In a hydraulic door closer this part turns the push of two nested springs into rotation of a shaft, and divides the oil. It slides 39.3 mm in a 34 H6 aluminium bore; positions run from the plug face where it rests. A 12-tooth pinion (module 1.5, 20 degrees, shift 0.4) crosses at 83 mm, 23.5 mm off the bore's axis; at rest its tooth that points at this part leans 1.8 degrees from square to that axis, away from the plug. The springs, 22.8 mm across, 9.5 mm clear inside the inner one and 161 mm long at rest, seat at 175 mm, 2.75 mm off axis away from the pinion; a shoulder at 135.3 mm ends the stroke. Of the 4 mm wall ports, the one at 18 mm must open behind the seal, and the one at 14.5 mm close, between 8 and 7 mm of travel. It houses a 5 mm check ball, free on opening, and a 60 bar relief valve with an M5 × 5 seat screw. Shaft moment reaches 50 Nm; 150,000 a year.

Tooth load asks for a hard surface and a seal without rings for a ground one, so this is 16MnCr5 turned from bar, case-hardened and ground on two 7 mm lands. At 33.98 h5 they leave 0.020 to 0.047 mm in the bore. The front land seals. It starts 5 mm behind the nose with a 0.3 mm chamfer and ends at 12 mm, which puts the port change at 8 to 7.2 mm of travel. Between the lands the waist is relieved to 33 mm.

Twelve rack gaps are cut in an outside flat that runs out at the open end, so oil passes the rear land. The 23.5 mm spring cup follows the springs' offset and leaves 3 mm under the tooth roots. Length is 135.3 - 39.3 = 96 mm.

The check ball sits in a 6 mm bore behind a 2 mm cross pin, 3 mm from the nose, and lifts 1.2 mm. The relief bore beside it opens inside the inner spring.

The model, in FreeCAD:

```python
"""Piston."""

from math import pi, radians, tan

import FreeCAD as App
import Part
from FreeCAD import Vector

POINT = tan(radians(31))  # a 118 degree drill's point, as a share of its radius
BARREL_L = 192
END_X, BORE_Y, PINION_Y = BARREL_L / 2, -42.5, -19
PLUG_L = 13
MODULE = 1.5
TEETH = 12
SHIFT = 0.4
PRESSURE = 20
BACKLASH = 0.08
ROOT_FILLET = 0.45
PITCH_R, RACK_PITCH = MODULE * TEETH / 2, MODULE * pi
RACK_Y = PINION_Y - BORE_Y - PITCH_R - SHIFT * MODULE
PISTON_L, PISTON_D, WAIST_D, NOSE_D, NOSE_L, LAND, RAMP = 96, 33.98, 33, 24, 5, 7, 1.5
CUP_D, CUP_Y, CUP_FLOOR = 23.5, -2.75, 14  # the spring cup lies off centre, which leaves 3 under the rack
RACK_GAPS, RACK_FLAT = 12, 33.5  # the rack is 16 wide where the pinion rolls; its flat runs out at the open end, and lets the oil by
CAGE_D = 6
CAGE_L = 8.8
SEAT_D = 3
CAGE_PIN_D = 2
CAGE_PIN_AT = 3
PISTON_X = PLUG_L - END_X
RELIEF_Y, RELIEF_THREAD, RELIEF_PITCH, RELIEF_TAP, RELIEF_CORE, OUTLET_D = -6.5, 5, 0.8, 6.8, 12.5, 2
ARM_ANGLE = -88.2
RACK_LAST = -PISTON_X + PITCH_R * radians(ARM_ANGLE + 90) + RACK_PITCH


def slope(angle):
    return tan(radians(angle))


def turned(points, origin=(0, 0, 0)):
    """A solid of (radius, height) points, turned about the vertical through the origin."""
    outline = Part.makePolygon([Vector(r, 0, z) for r, z in [*points, points[0]]])
    solid = Part.Face(outline).revolve(Vector(0, 0, 0), Vector(0, 0, 1), 360)
    return solid.translated(Vector(*origin))


def drilled(d, depth):
    """Half section of a drilled hole with its 118 degree point."""
    return [(0, 0), (d / 2, 0), (d / 2, depth), (0, depth + d / 2 * POINT)]


def piston_profile(stock=0):
    """Nose, head, relieved waist and rear land; stock is left on the lands for grinding."""
    land, waist, edge = PISTON_D / 2 + stock, WAIST_D / 2, 0.3 + stock
    head_end, rear, ramp = NOSE_L + LAND + RAMP, PISTON_L - LAND - RAMP, RAMP * (land - waist) / (PISTON_D / 2 - waist)
    return [(NOSE_D / 2, 0), (NOSE_D / 2, NOSE_L), (land - edge, NOSE_L), (land, NOSE_L + edge), (land, head_end - ramp), (waist, head_end),
            (waist, rear), (land, rear + ramp), (land, PISTON_L - edge), (land - edge, PISTON_L)]


piston = turned([(0, 0), *piston_profile(), (0, PISTON_L)])
relief = Vector(0, RELIEF_Y, 0)
for hole in (
    turned(drilled(CAGE_D, CAGE_L)),
    Part.makeCylinder(SEAT_D / 2, CUP_FLOOR),
    Part.makeCylinder(CUP_D / 2, PISTON_L, Vector(0, CUP_Y, CUP_FLOOR)),
    Part.makeCylinder(RELIEF_THREAD / 2, RELIEF_TAP, relief),
    turned(drilled(RELIEF_THREAD - RELIEF_PITCH, RELIEF_CORE), (0, RELIEF_Y, 0)),
    Part.makeCylinder(OUTLET_D / 2, CUP_FLOOR, relief),
):
    piston = piston.cut(hole)

# the rack's gaps and flat
half, deep = (RACK_PITCH / 2 + BACKLASH) / 2, 1.25 * MODULE
flank = deep * slope(PRESSURE)
section = [(-deep, half - flank), (-deep, flank - half), (deep, -half - flank), (deep, half + flank)]
outline = Part.makePolygon([Vector(-PISTON_D, y, z) for y, z in [*section, section[0]]])
gap = Part.Face(outline).extrude(Vector(2 * PISTON_D, 0, 0))
root_edges = [e for e in gap.Edges if e.Length > PISTON_D and e.CenterOfMass.y < 0]
gap = gap.makeFillet(ROOT_FILLET, root_edges)
for k in range(RACK_GAPS):
    piston = piston.cut(gap.translated(Vector(0, RACK_Y, RACK_LAST - k * RACK_PITCH)))
flat = Part.makeBox(2 * PISTON_D, deep, PISTON_L, Vector(-PISTON_D, RACK_Y + MODULE, RACK_FLAT))
piston = piston.cut(flat)

cage_pin = Part.makeCylinder(CAGE_PIN_D / 2, PISTON_D, Vector(-PISTON_D / 2, 0, CAGE_PIN_AT), Vector(1, 0, 0))
piston = piston.cut(cage_pin)

result = piston.removeSplitter()
Part.show(result)
```
